A toy aircraft's camera sits in a small head that the owner tilts with a fingertip, from level to 45 degrees down. This is the head's front half. Datum: tilt axis, with forward distances from it.

1. Lens unit: a 6 x 6 mm block, 3 mm deep, centred on the axis. Its 5 mm round barrel reaches 7.75 mm forward; the glass lies in a hollow 2 mm across in its end.
2. The rear half meets this one in the plane of the axis. It brings two pins, 1.2 mm across and 2.5 mm long, 5 mm to either side of the middle.
3. The case's cheeks stand 17 mm apart, with 3.25 mm bearings for both halves together, 10.2 mm deep from the middle. A rubber friction ring takes 0.8 mm on each side.
4. The aircraft's belly is 6.2 mm above the axis.
5. Keep fingers off the lens.

Volume is 50,000 a year.

The front half has to centre the lens, shield it and share the bearings. I mould it in ABS, which can be solvent-cemented to a rear half of the same plastic.

It is half a drum of 5.25 mm radius and 15.4 mm width, which leaves 0.8 mm a side for the rings. Half-round trunnions, 3 mm across, reach 10 mm from the middle. With the split through the axis, both halves leave their moulds straight.

A round snout reaches 9 mm forward. Its bore narrows from 5.2 to 5.1 mm, which guides the lens barrel in and centres it. The barrel ends just behind a lip with a 2.2 mm opening, and the 3.4 mm pupil in front of the lip is recessed, so a fingertip does not reach the glass.

Inside, a solid block on each side of the sensor leaves 6.2 mm for its 6 mm width. Each block has a 1.35 mm hole, 3 mm deep, for a pin. The flat faces on each side of the snout give the finger something to push.

The model, in build123d:

```python
"""Head front."""

from build123d import *

RIB_DRAFT = 0.6
CASE_WALL = 1.05
HEAD_R, HEAD_HALF, FACE_HALF, FACE_H, FACE_Y, BARREL_D, BARREL_END, PUPIL, TRUNNION, TRUNNION_END = 5.25, 7.7, 6.9, 7, -5.4, 8.7, -9, 3.4, 3, 10
SENSOR, LENS_D, HEAD_PIN, HEAD_PIN_D = (6, 3, 6), 5, 5, 1.2


def turned(profile, x=0, y=0):
    """A body of revolution about an upright axis, from (radius, z) points that the axis closes."""
    with BuildPart() as body:
        with BuildSketch(Plane.XZ):
            with BuildLine():
                Polyline((0, profile[0][1]), *profile, (0, profile[-1][1]), close=True)
            make_face()
        revolve(axis=Axis.Z)
    return body.part.moved(Location((x, y, 0)))


def block(x0, x1, y0, y1, z0, z1):
    return Solid.make_box(abs(x1 - x0), abs(y1 - y0), abs(z1 - z0), Plane((min(x0, x1), min(y0, y1), min(z0, z1))))


def rod(d, start, end):
    way = Vector(end) - Vector(start)
    return Solid.make_cylinder(d / 2, way.length, Plane(start, z_dir=way))


def head_half(side):
    """Half a drum on its trunnions, split at y = 0, with a block for a pin on each side of the sensor. Side -1 is the front."""
    flip = Plane.XZ if side < 0 else Plane.ZX

    def drum(wall):
        with BuildPart() as body:
            add(rod(2 * (HEAD_R - wall), (-HEAD_HALF, 0, 0), (HEAD_HALF, 0, 0)))
            with BuildSketch(flip):
                Rectangle(2 * (HEAD_HALF - wall), 4 * HEAD_R) if side < 0 else Rectangle(4 * HEAD_R, 2 * (HEAD_HALF - wall))
            extrude(amount=HEAD_R + 1, taper=1, mode=Mode.INTERSECT)
        return body.part

    with BuildPart() as room:
        add(drum(CASE_WALL))
        with BuildSketch(Plane.XZ):
            with GridLocations(2 * (SENSOR[0] / 2 + 2.6), 0, 2, 1):
                Rectangle(5, TRUNNION - 0.2)
        extrude(amount=-side * HEAD_R, taper=-RIB_DRAFT, mode=Mode.SUBTRACT)
    with BuildPart() as half:
        add(drum(0))
        add(rod(TRUNNION, (-TRUNNION_END, 0, 0), (TRUNNION_END, 0, 0)) & block(-TRUNNION_END, TRUNNION_END, 0, side * HEAD_R, -HEAD_R, HEAD_R))
        if side < 0:
            with BuildSketch(Plane.XZ):
                Rectangle(2 * FACE_HALF, FACE_H)
            extrude(amount=-FACE_Y, taper=1)
            with BuildSketch(Plane.XZ):
                Circle(BARREL_D / 2 + 0.1)
            extrude(amount=-BARREL_END, taper=1)
        add(room.part, mode=Mode.SUBTRACT)
    return half.part


with BuildPart() as front:
    add(head_half(-1))
    bore = [(LENS_D / 2 + 0.15, 0), (LENS_D / 2 + 0.05, -BARREL_END - 1.2), (PUPIL / 2 - 0.6, -BARREL_END - 1.2), (PUPIL / 2 - 0.5, -BARREL_END - 0.5), (PUPIL / 2 - 0.1, -BARREL_END - 0.5), (PUPIL / 2, -BARREL_END)]
    add(turned(bore).rotate(Axis.X, 90), mode=Mode.SUBTRACT)
    add([rod(HEAD_PIN_D + 0.15, (s * HEAD_PIN, 0, 0), (s * HEAD_PIN, -3, 0)) for s in (1, -1)], mode=Mode.SUBTRACT)

result = front.part
```
